Your part is the axle of a small sideways hinge above the ankle of a leg brace. It lets the foot lean 10 degrees outward and 25 inward as the wearer walks.

Take the middle of the hinge as datum, with the axis fore and aft.
- A fork has two lugs with 8 mm reamed bores in line. Their outer faces are at -12 and +12, their inner faces at -7 and +7.6.
- Between them turns an eye 12 mm wide, with two bushes of 8 mm bore, each 4.5 mm deep in the eye.
- The front end is closed by a cap, 16 across and 2 thick, with a countersunk M3 × 8 screw.

The worst load comes from the knee's 60 N m: 159 N at an ankle 70 mm below, or 11 N m that tries to tilt the eye in the fork. Sweat and street dirt reach the hinge. It must come apart with a hand key. 120 a year.

This is stainless steel 316, turned and tapped in one chucking, parted off, and then faced and broached at the head. The bushes need a smooth shaft that sweat doesn't rust, and the harder 420 would miss that, since salt pits it.

The shaft is 7.97 across, which slides into the 8 mm bores by hand. It is 24 long, flush with the fork's front face, so the cap bears there. A head 15 across and 4 thick stops it at the rear, and its chamfered rim doesn't catch on clothes. The front end has an M3 thread 7 deep; the screw enters by 6.

The head has a hexagon socket in its rear face, 3 deep, where a second key of 5 mm holds the pin while that screw is turned. The pin is round and free in its bores, so with a plain head it could turn along, and one hand key might not undo it.

The 11 N m leave the eye through bush centres 7.5 mm apart and reach the lugs about 19 mm apart, with 575 N on each. Between the front lug and its bush the pin bends by 575 × 6.05 mm = 3.5 N m. At this diameter that is about 70 MPa, which is low for this steel: even soft 316 yields only at about 205 MPa.

The model, in CadQuery:

```python
"""Hinge pin, of stainless steel 316. Its axis is z, which points to the front; z = 0 is under the head, 12 behind the middle of the hinge."""

import math
import cadquery as cq

PITCH = {2: 0.4, 2.5: 0.45, 3: 0.5, 4: 0.7, 5: 0.8, 6: 1}
LEAD_IN = 0.4
KNUCKLE_W = 24
PIN_D = 8
PIN_HEAD = (15, 4)
PIN_SOCKET = (5, 3)  # the flats and depth of the head's hexagon socket


def core_depth(thread, depth):
    return depth + 2 * PITCH[thread]


def blind_tapped(body, thread, depth):
    """A tapped hole down the axis from the top of the body."""
    return (
        body.faces(">Z").workplane().hole(thread, depth)
        .faces(">Z").workplane().hole(thread - PITCH[thread], core_depth(thread, depth))
    )


PIN_THREAD = 7

head = (
    cq.Workplane("XY", origin=(0, 0, -PIN_HEAD[1]))
    .circle(PIN_HEAD[0] / 2)
    .extrude(PIN_HEAD[1])
    .faces("<Z").edges().chamfer(0.8)
    .faces(">Z").edges().chamfer(0.3)
)
shank = (
    cq.Workplane("XY")
    .circle(PIN_D / 2 - 0.015)
    .extrude(KNUCKLE_W)
    .faces(">Z").edges().chamfer(LEAD_IN)
)

pin = blind_tapped(head.union(shank), 3, PIN_THREAD)

# for a 5 mm hexagon key, which holds the pin while its screw is turned
pin = (
    pin.faces("<Z").workplane()
    .polygon(6, (PIN_SOCKET[0] + 0.06) / math.cos(math.pi / 6))
    .cutBlind(-PIN_SOCKET[1])
)

result = pin
```
